The left headlamp of a toy sports car has no bulb. It should still look bright and deep when the car is photographed for the web shop.

It lies on the curved front corner of the red ABS bonnet, whose wall is 1.5 mm thick. Measured from the car's middle and from the rear axle, the bonnet has two vertical holes of 1.9 mm, at x = 36.2, y = -162.4 and x = 39.0, y = -156.8. They go right through, but nothing may stick out below. The bonnet is free for the lamp from y = -175 to -145 and from x = 30 to 42.

It sits on the nose, so it meets furniture first, and small loose pieces are not allowed. The lamp is fitted from above. Volume is 200,000 a year.

Without a bulb, the light has to come from outside and be thrown back. Clear polystyrene from a polished mould, silvered on the back, does that at a low price. Polystyrene is brittle, so the lens must lie flat on the bonnet and not stand free.

It is a skin 0.95 mm thick that follows the bonnet's curve, with 0.05 mm left for glue. Backed all over like this, it passes knocks on to the ABS. Three round eyes of 1.4, 3.6 and 2.2 mm stand 0.35 mm higher and read as separate lamps.

Two pegs of 1.8 mm place it in the bonnet's holes. They are vertical, like the holes, so the lens drops in from above and leaves its mould without slides. They reach 1.1 mm into the 1.5 mm wall and so stay hidden below.

The model, in CadQuery:

```python
"""Lamp lens left."""

import math
import cadquery as cq
from cadquery import Vector

DRAFT = 0.8
GLUE = 0.05


def inset(corners, by):
    """The outline moved inward. A corner is (u, v)."""
    ring = [complex(*c) for c in corners]
    hand = math.copysign(1, sum((a.conjugate() * b).imag for a, b in zip(ring, ring[1:] + ring[:1])))
    moved = []
    for k, corner in enumerate(ring):
        into, out = corner - ring[k - 1], ring[(k + 1) % len(ring)] - corner
        into, out = into / abs(into), out / abs(out)
        bend = into.conjugate() * out
        place = corner + 1j * hand * by * (into + out) / (1 + bend.real)
        moved.append((place.real, place.imag))
    return moved


def between(lower, z0, upper, z1):
    """The solid ruled between two outlines of the same corners."""
    first = [Vector(x, y, z0) for x, y in lower]
    second = [Vector(x, y, z1) for x, y in upper]
    faces = [cq.Face.makeFromWires(cq.Wire.makePolygon(ring, close=True)) for ring in (first, second)]
    for p, q, r, s in zip(first, first[1:] + first[:1], second[1:] + second[:1], second):
        if abs((q - p).cross(s - p).normalized().dot(r - p)) < 1e-7:
            faces.append(cq.Face.makeFromWires(cq.Wire.makePolygon([p, q, r, s], close=True)))
        else:
            faces.append(cq.Face.makeRuledSurface(cq.Edge.makeLine(p, q), cq.Edge.makeLine(s, r)))
    return cq.Solid.makeSolid(cq.Shell.makeShell(faces))


def pad(corners, start, end):
    """The outline extruded from start to end, where it is smaller by its draft."""
    return between(corners, start, inset(corners, (end - start) * math.tan(math.radians(DRAFT))), end)


def rect(u0, u1, v0, v1):
    return [(u0, v0), (u1, v0), (u1, v1), (u0, v1)]


def whole(half):
    """An outline from its left half."""
    return [*half, *((-x, y) for x, y in half[::-1] if x)]


def eased(rows, steps=3):
    """Rows of points with more rows between them, on curves that never overshoot."""
    spans = [b[0].y - a[0].y for a, b in zip(rows, rows[1:])]
    rates = [[(q - p) * (1 / span) for p, q in zip(a, b)] for a, b, span in zip(rows, rows[1:], spans)]

    def mean(p, q):
        return Vector(*(2 * u * v / (u + v) if u * v > 0 else 0 for u, v in zip(p.toTuple(), q.toTuple())))

    def blend(a, b, p, q, t):
        return a + (b - a) * (t * t * (3 - 2 * t)) + (p * (1 - t) - q * t) * (t * (1 - t))

    slopes = [rates[0], *([mean(p, q) for p, q in zip(a, b)] for a, b in zip(rates, rates[1:])), rates[-1]]
    net = []
    for k, span in enumerate(spans):
        for n in range(steps):
            corners = zip(rows[k], rows[k + 1], slopes[k], slopes[k + 1])
            net.append([blend(a, b, p * span, q * span, n / steps) for a, b, p, q in corners])
    return net + rows[-1:]


def skin(rows, crowns, depth):
    """Bodywork lofted along y. A row is y and the creases (x, z) from the top down; crowns are the bulges between creases, as shares of their width.
    depth moves the surface inward. A row starts at x = 0 and is mirrored."""
    net = eased([[Vector(x, y, z) for x, z in creases] for y, *creases in rows])
    bulges = [*crowns[::-1], *crowns]
    sections = []
    for i, row in enumerate(net):
        ahead, behind = net[max(i - 1, 0)], net[min(i + 1, len(net) - 1)]
        moved = []
        for j, p in enumerate(row):
            normals = [
                (row[k + 1] - row[k]).cross(behind[j] - ahead[j]).normalized()
                for k in (j - 1, j)
                if 0 <= k < len(row) - 1
            ]
            mean = sum(normals, Vector(0, 0, 0))
            mean = Vector(mean.x if p.x else 0, 0, mean.z).normalized()
            moved.append(p - mean * (depth * len(normals) / sum(n.dot(mean) for n in normals)))
        moved = [Vector(-p.x, p.y, p.z) for p in moved[:0:-1]] + moved
        edges = []
        for a, b, bulge in zip(moved, moved[1:], bulges):
            if bulge:
                crown = (a + b) * 0.5 + (b - a).cross(Vector(0, 2 * bulge, 0))
                edges.append(cq.Edge.makeBezier([a, crown, b]))
            else:
                edges.append(cq.Edge.makeLine(a, b))
        low, y = -2 * depth, row[0].y
        closing = [moved[-1], Vector(moved[-1].x, y, low), Vector(moved[0].x, y, low), moved[0]]
        edges += [cq.Edge.makeLine(a, b) for a, b in zip(closing, closing[1:])]
        sections.append(cq.Wire.assembleEdges(edges))
    return cq.Solid.makeLoft(sections)


def skirt(lower, upper, z0, z1, depth):
    """The leaning walls round a body: its plan at two heights."""
    return between(inset(whole(lower), depth), z0 - depth, inset(whole(upper), depth), z1 + depth)


BONNET_ROWS = (
    (-188, (0, 20.4), (2, 19.6), (24, 15), (33.5, 14), (39, 11.5), (42, 8), (42.5, 4)),
    (-176, (0, 29.6), (4.5, 27.9), (27.5, 23.8), (34.4, 24.8), (40, 21.2), (43.2, 16), (43.7, 4)),
    (-164, (0, 35.8), (8.5, 34.2), (29, 31), (35, 34.6), (41.3, 30.4), (44, 24), (44.5, 4)),
    (-150, (0, 40.4), (11.5, 39.6), (29.5, 36.9), (35.3, 41.6), (41.6, 37.4), (44.3, 30), (44.9, 4)),
    (-136, (0, 43.8), (12.5, 43.3), (30, 41.3), (35.6, 43.6), (41.4, 40), (44.3, 33), (45, 4)),
    (-120, (0, 46.5), (13, 46), (30, 44), (35.6, 44.4), (41, 41), (44, 35), (45, 4)),
)
BONNET_CROWNS = (0.0, 0.035, 0.03, 0.06, 0.05, 0.0)
NOSE_LOW = [(0, -185), (9, -183), (30.4, -170.6), (33, -174.2), (37.6, -172.6), (43.6, -164), (48, -150), (48, -124.5)]
NOSE_HIGH = [(0, -174), (7, -172), (26.5, -160.7), (29.8, -164.4), (34.6, -162.7), (40.6, -154.1), (47, -145), (47, -125.5)]
NOSE_Z = (17.0, 46.0)
LAMP_AT = cq.Plane(origin=(37.5, -162, 32), xDir=(0.74, 0.67, 0), normal=(0.5, -0.55, 0.67))
LAMP = [(-8, -10.4), (-3.4, -8.9), (-1.1, -4), (4.1, -0.4), (12.6, 10.7), (2.6, 6.2), (-4, 1.9), (-6.7, -4.6)]
LAMP_EYES, LAMP_SIDE = [((36.7, -169.6), 1.4), ((37.4, -161.6), 3.6), ((39.8, -154.4), 2.2)], 41.7
LAMP_PEGS, LAMP_PEG = [(36.2, -162.4), (39, -156.8)], 1.8


def bonnet_form(depth):
    return skin(BONNET_ROWS, BONNET_CROWNS, depth).intersect(skirt(NOSE_LOW, NOSE_HIGH, *NOSE_Z, depth))


def make_lamp_lens_left():
    lens = (
        cq.Workplane(obj=pad(LAMP, -7, 6).moved(cq.Location(LAMP_AT)))
        .intersect(bonnet_form(-1.0))
        .intersect(pad(rect(30, LAMP_SIDE, -175, -145), 20, 45))
    )
    eye_form = bonnet_form(-1.35)
    for at, d in LAMP_EYES:
        eye = cq.Workplane("XY", origin=(0, 0, 26)).moveTo(*at).circle(d / 2).extrude(42 - 26)
        lens = lens.union(eye.intersect(eye_form))
    lens = lens.cut(bonnet_form(-GLUE))
    pegs = (
        cq.Workplane("XY", origin=(0, 0, 30))
        .pushPoints(LAMP_PEGS)
        .circle(LAMP_PEG / 2)
        .extrude(39 - 30)
        .intersect(bonnet_form(-0.5))
        .cut(bonnet_form(1.1))
    )
    return lens.union(pegs)


result = make_lamp_lens_left()
```
